A drone's battery must not creep on its plate, yet a gloved hand must be able to lift it off in the field.

- Pack: 195 x 152 x 68 mm, 4.2 kg, flat underneath.
- The plate already has strips of hook tape, 25 mm wide, running fore and aft. Two of them lie 73 mm either side of the pack's centre line and pass under nearly its full length.
- Two straps hold the pack down; this piece only stops it from sliding.
- Worst sideways load: three times the pack's weight, 124 N in all.
- It stays on the pack through many changes, in damp and dust.
- 2,000 pieces a year, four to a pack.

Loop tape along the pack's whole length could hold too well to be peeled off by hand. I use four small patches, one near each corner, so tipping the pack peels one pair before the other.

Each patch is 25 mm wide, like the hook tape it meets, and 30 mm long. Together they give 3,000 mm², so 124 N is a shear of 0.04 MPa, a modest load for hook and loop. The straps take everything upward.

The patches are die cut from 1.5 mm self-adhesive loop fabric. Corners of 1 mm radius are less likely to lift than sharp ones when the pack is slid in and out.

CAD program (CadQuery, mm):

```python
"""Loop tape."""

import cadquery as cq

TAPE_W = 25
LOOP_L = 30
LOOP_T = 1.5

result = (
    cq.Workplane("XY")
    .rect(TAPE_W, LOOP_L)
    .extrude(LOOP_T)
    .edges("|Z")
    .fillet(1)
)
```
